Along this part a carriage sweeps an ultrasonic probe across the path of an underwater crawler. Positions are (along, up) from its middle.

- The carriage is 70 mm long and travels 550 mm. A 5 mm rubber buffer stops it at each end plate. Its plastic guides are cut to suit.
- Two arms hold the part from behind, each by two M5 threads at (±66, ±7). Their faces lie 6 mm behind the middle plane.
- The carriage's plate passes 10 mm in front of that plane.
- Each end plate has holes for M5 screws 9 and 19 mm below the middle, and a 4 mm dowel 17 mm above it.
- The buffers begin 27 mm below the middle.
- The probe presses with up to 67 N, 98 mm in front.
- Seawater. Six a year.

Travel, carriage and buffers add up to the length: 550 + 70 + 2 x 5 = 630 mm. A flat bar of 50 x 12 mm does the work of beam and guide in one. It is milled from 6061 and hard anodised, which gives plastic guides a hard face to slide on.

The 50 mm height takes the end screws and the dowel, and clears the buffers by 2 mm. Twist matters more than sag, as the probe stands well forward. At the end of travel, 209 mm outside the arm, 67 N x 98 mm twists a plain bar of this section by 0.12 degrees, which moves the probe about 0.2 mm.

Thirteen 20 mm holes along the middle take off 0.13 kg. The arms' screws are countersunk, so the carriage passes over them. Threads in the end faces are 15 mm deep.

The model, in CadQuery:

```python
"""Rail. X along it, Y the height, +Z toward the front."""

from math import radians, tan
import cadquery as cq

METRIC = {3: (0.5, 3.4, 5.5, 2.5), 4: (0.7, 4.5, 7, 3), 5: (0.8, 5.5, 8.5, 4), 6: (1, 6.6, 10, 5), 8: (1.25, 9, 13, 6)}
SINK = 2.24  # head of an ISO 10642 screw, in diameters
HEAD_ARM_X = 59
HEAD_ARM_T = 14
RAIL_Z = 67
RAIL_L = 630
RAIL_H = 50
RAIL_T = 12
RAIL_HOLE_D = 20
RAIL_HOLE_PITCH = 38
RAIL_END_SCREWS_Z, RAIL_DOWEL_Z, RAIL_ARM_SCREWS_Z = (48, 58), 84, (60, 74)


def drilled(d, depth):
    """A blind hole that ends in the drill's point."""
    tip = d / 2 * tan(radians(20))
    return (
        cq.Workplane("XY")
        .polyline([(0, 0), (0, d / 2), (-depth, d / 2), (-depth - tip, 0)])
        .close()
        .revolve(360, (0, 0, 0), (1, 0, 0))
    )


def tapped(d, depth):
    """A blind thread; its tap drill goes three pitches deeper."""
    thread = cq.Workplane("YZ").circle(d / 2).extrude(-depth)
    return thread.union(drilled(d - METRIC[d][0], depth + 3 * METRIC[d][0]))


rail = (
    cq.Workplane("XY")
    .box(RAIL_L, RAIL_H, RAIL_T)
    .faces(">Z")
    .workplane()
    .pushPoints(
        [(s * (100 + k * RAIL_HOLE_PITCH), 0) for s in (-1, 1) for k in range(5)]
        + [(k * RAIL_HOLE_PITCH, 0) for k in (-1, 0, 1)]
    )
    .hole(RAIL_HOLE_D)
    .pushPoints([(s * (HEAD_ARM_X + HEAD_ARM_T / 2), z - RAIL_Z) for s in (-1, 1) for z in RAIL_ARM_SCREWS_Z])
    .cskHole(METRIC[5][1], SINK * 5, 90)
)

end_holes = [tapped(5, 15).translate((RAIL_L / 2, z - RAIL_Z, 0)) for z in RAIL_END_SCREWS_Z]
end_holes.append(drilled(4, 9).translate((RAIL_L / 2, RAIL_DOWEL_Z - RAIL_Z, 0)))
for hole in end_holes:
    rail = rail.cut(hole).cut(hole.mirror("YZ"))

result = rail
```
